Please design the plate that closes a servo motor's housing at the rear. It supports the rear bearing, a holding brake in front and an encoder behind.

Measure from the housing's rear face, rearward positive; angles run from the cable side toward the top.
- Housing bore 55.5; M3 threads at (±26.3, ±17) and (±17, ±26.3). Four of their screws hold this plate, four come through it from the cover.
- Cover: rim at 3 mm, bore 53. Both joints watertight.
- Bearing 12 x 28 x 8, from -4.6 to 3.4 mm, free to slide. A wave washer behind it needs 0.8 mm and there pushes with about 80 N.
- Shaft: runs on through this plate to the encoder, 9 mm across from 4.2 mm on.
- Brake: rear face at -4.2 mm, recess 33 x 1, M2.5 threads on a 44 mm circle at 75°, 195° and 315°.
- Encoder spring: at 8.5 mm, M2.5 screws on a 43 mm circle at 165° and 345°. Screw heads reach forward to 6.9 mm on a 29 mm circle.
- Leave 8.5 mm passages for M5 heads at (±24.75, ±24.75).

Loads: 55 N radial, 2 N m from the brake. 10,000 a year.

Five neighbours meet on this plate at different heights, so I cast the heights in and turn them true. A380 die casting gives the posts and boss for almost nothing extra at this volume.

The plate itself is 3 mm thick. Its bearing seat is 28.01 mm, a sliding fit, and runs back to a floor at 4.2 mm. That leaves the washer its 0.8 mm. The cap over the washer ends at 6.4 mm, 0.5 mm short of the encoder's screw heads.

The outside of the bearing boss doubles as the brake's pilot: 32.96 mm across and 0.8 mm long in the 1 mm recess. The brake is therefore centred on the bearing's own axis. Three posts carry the brake's screws, and two posts 5.5 mm high carry the spring.

A 4 mm spigot on each side centres housing and cover. Each has a groove that squeezes a 1 mm O-ring by a quarter.

The model, in CadQuery:

```python
"""Rear shield. z = 0 is the housing's rear face, and z points rearward.

SHIELD_Z, REAR_BEARING_Z and BRAKE_END_Z are measured from the motor's mounting face, 98.5 mm further forward.
"""

from math import cos, radians, sin
import cadquery as cq

FRAME = 60
HALF = FRAME / 2
SHIELD_Z = 98.5
SHIELD_T = 3
CHANNEL_ROOT, CHANNEL_MOUTH, CHANNEL_R = 20.4, 20.1, 4.5  # corner channels, which clear the heads of M5 bolts
CAST_EDGE_R = 2
SCREW_OUT, SCREW_ALONG = 26.3, 17  # tie screws and cover screws, in opposite pinwheels
STOCK = 0.5  # on the turned faces of the castings
DRAFT, CORE_DRAFT = 1, 2.5
LEAD_IN, ROOT_R = 0.4, 0.8
SWING = 45  # a radius beyond the frame's corners
REAR_BORE = 55.5
COVER_BORE = 53
SPIGOT_L, SPIGOT_PLAY, SPIGOT_WALL = 4, 0.04, 2.2
GROOVE_AT = 1.3
GROOVE_W = 1.3
GROOVE_DEPTH = 0.75
REAR_BEARING, REAR_BEARING_Z = (12, 28, 8, 17.1), 93.9  # 6001
WAVE_GAP = 0.8
SLIDE_FIT = 0.01
BRAKE_END_Z = 94.3
BRAKE_PCD = 44
BRAKE_SCREW_ANGLES = (75, 195, 315)
BRAKE_PILOT_D = 33
BRAKE_PILOT_L = 0.8
SHIELD_HOLE, SHIELD_FLOOR = 14, 2.2
POST_W, POST_REACH = 5.6, 26.3
MOUNT_ANGLE = 165
MOUNT_PCD = 43
MOUNT_H = 5.5
MOUNT_REACH = 25.3
CLEAR = {2: 2.4, 2.5: 2.9, 3: 3.4}
TIE_SCREWS = [(-SCREW_OUT, SCREW_ALONG), (-SCREW_ALONG, -SCREW_OUT), (SCREW_OUT, -SCREW_ALONG), (SCREW_ALONG, SCREW_OUT)]
COVER_SCREWS = [(x, -y) for x, y in TIE_SCREWS]


def turned(point, angle):
    """A point (x, y) turned about the axis."""
    x, y = point
    a = radians(angle)
    return (x * cos(a) - y * sin(a), x * sin(a) + y * cos(a))


def polar(radius, angle):
    return turned((radius, 0), angle)


def spigot(bore, shoulder, way):
    """Contour from a shoulder to the tip of a spigot for that bore, with its O-ring groove."""
    r, root = (bore - SPIGOT_PLAY) / 2, bore / 2 - GROOVE_DEPTH
    steps = [(r, 0), (r, GROOVE_AT), (root, GROOVE_AT), (root, GROOVE_AT + GROOVE_W), (r, GROOVE_AT + GROOVE_W), (r, SPIGOT_L - LEAD_IN), (r - LEAD_IN, SPIGOT_L)]
    return [(radius, shoulder + way * z) for radius, z in steps]


def frame_sketch(edge_r):
    """The square with a channel in each corner."""
    side = [(HALF, CHANNEL_MOUTH), (CHANNEL_ROOT, CHANNEL_ROOT), (CHANNEL_MOUTH, HALF)]
    corners = [turned(c, 90 * quarter) for quarter in range(4) for c in side]
    inner = CHANNEL_ROOT + 1
    return (
        cq.Sketch()
        .polygon([*corners, corners[0]])
        .vertices(cq.selectors.BoxSelector((-inner, -inner, -1), (inner, inner, 1)))
        .fillet(CHANNEL_R)
        .reset()
        .vertices(">X or <X or >Y or <Y")
        .fillet(edge_r)
    )


def radial_bar(start, end, width, angle, z, way):
    """A workplane at height z, facing up (way = 1) or down (way = -1), with the bar's outline on it."""
    plane = cq.Plane(origin=(*polar((start + end) / 2, angle), z), xDir=(*polar(1, angle), 0), normal=(0, 0, way))
    return cq.Workplane(plane).placeSketch(cq.Sketch().rect(end - start, width).vertices().fillet(1))


POST_H = SHIELD_Z - BRAKE_END_Z
WAVE_FLOOR = REAR_BEARING_Z + REAR_BEARING[2] + WAVE_GAP - SHIELD_Z
BRAKE_SCREWS = [polar(BRAKE_PCD / 2, a) for a in BRAKE_SCREW_ANGLES]
MOUNT_SCREWS = [polar(MOUNT_PCD / 2, MOUNT_ANGLE + a) for a in (0, 180)]


def shield_casting():
    nose, tip, crown = -POST_H - BRAKE_PILOT_L - STOCK, SHIELD_T + SPIGOT_L + STOCK, WAVE_FLOOR + SHIELD_FLOOR
    front, rear, boss, seat = REAR_BORE / 2, COVER_BORE / 2, BRAKE_PILOT_D / 2 + STOCK, REAR_BEARING[1] / 2 - 0.3
    crown_corner, floor_corner = (boss - 0.6, crown), (seat - 0.55, WAVE_FLOOR - STOCK)
    contour = [
        (seat, nose), (boss - 0.1, nose), (boss + 0.25, 0), (front - SPIGOT_WALL - 0.35, 0), (front - SPIGOT_WALL, -SPIGOT_L),
        (front + STOCK - 0.1, -SPIGOT_L), (front + STOCK + 0.05, -STOCK), (rear + STOCK + 0.05, SHIELD_T + STOCK), (rear + STOCK - 0.1, tip),
        (rear - 1.6, tip), (rear - 1.8, SHIELD_T),
        (boss - 0.4, SHIELD_T), crown_corner, (SHIELD_HOLE / 2 + 0.3, crown), (SHIELD_HOLE / 2, WAVE_FLOOR - STOCK), floor_corner]
    hub = (
        cq.Sketch()
        .polygon([*contour, contour[0]])
        .vertices(cq.selectors.NearestToPointSelector((*crown_corner, 0)))
        .fillet(2)
        .reset()
        .vertices(cq.selectors.NearestToPointSelector((*floor_corner, 0)))
        .fillet(0.8)
    )
    shield = (
        cq.Workplane("XY", origin=(0, 0, -STOCK))
        .placeSketch(frame_sketch(CAST_EDGE_R))
        .extrude(SHIELD_T + 2 * STOCK, taper=DRAFT)
        .cut(cq.Workplane("XY").circle(rear).extrude(2 * SHIELD_T, both=True))
        .union(cq.Workplane("XZ").placeSketch(hub).revolve(360, (0, 0, 0), (0, 1, 0)))
    )
    # posts for the brake and for the encoder's spring
    for angle in BRAKE_SCREW_ANGLES:
        post = radial_bar(boss - 1.5, POST_REACH + 0.4, POST_W + 0.4, angle, 0, -1)
        shield = shield.union(post.extrude(POST_H + STOCK, taper=CORE_DRAFT))
    for angle in (MOUNT_ANGLE, MOUNT_ANGLE + 180):
        post = radial_bar(MOUNT_PCD / 2 - 3, rear - 0.2, POST_W + 0.4, angle, SHIELD_T, 1)
        shield = shield.union(post.extrude(MOUNT_H + STOCK, taper=CORE_DRAFT))
    for z, radius in ((0, ROOT_R), (SHIELD_T, 0.5)):
        shield = (
            shield.edges()
            .filter(lambda e: e.BoundingBox().zmin > z - 0.01 and e.BoundingBox().zmax < z + 0.01)
            .fillet(radius)
        )
    return shield


def shield_pilot():
    """From the nose over the brake's pilot to the top of the posts."""
    pilot, nose = (BRAKE_PILOT_D - SPIGOT_PLAY) / 2, -POST_H - BRAKE_PILOT_L
    return [(pilot - 0.3, nose), (pilot, nose + 0.3), (pilot, -POST_H), (POST_REACH + 0.7, -POST_H)]


def shield_bearing_seat():
    seat, nose = (REAR_BEARING[1] + SLIDE_FIT) / 2, -POST_H - BRAKE_PILOT_L
    return [(seat + LEAD_IN, nose), (seat, nose + LEAD_IN), (seat, WAVE_FLOOR), (SHIELD_HOLE / 2 - 1, WAVE_FLOOR)]


def shield_mounts():
    """From the spigot's tip up to the faces that carry the encoder's spring."""
    return [(MOUNT_REACH, SHIELD_T + SPIGOT_L), (MOUNT_REACH, SHIELD_T + MOUNT_H)]


machined = (
    cq.Workplane("XZ")
    .polyline([*shield_pilot(), *reversed(spigot(REAR_BORE, 0, -1)), (SWING, 0), (SWING, SHIELD_T), *spigot(COVER_BORE, SHIELD_T, 1),
               *shield_mounts(), (SHIELD_HOLE / 2 - 1, SHIELD_T + MOUNT_H), *reversed(shield_bearing_seat())])
    .close()
    .revolve(360, (0, 0, 0), (0, 1, 0))
)
shield = shield_casting().intersect(machined)
for places, d in ((TIE_SCREWS + COVER_SCREWS, CLEAR[3]), (BRAKE_SCREWS, CLEAR[2.5]), (MOUNT_SCREWS, 2.5)):
    shield = shield.cut(cq.Workplane("XY").pushPoints(places).circle(d / 2).extrude(20, both=True))

result = shield
```
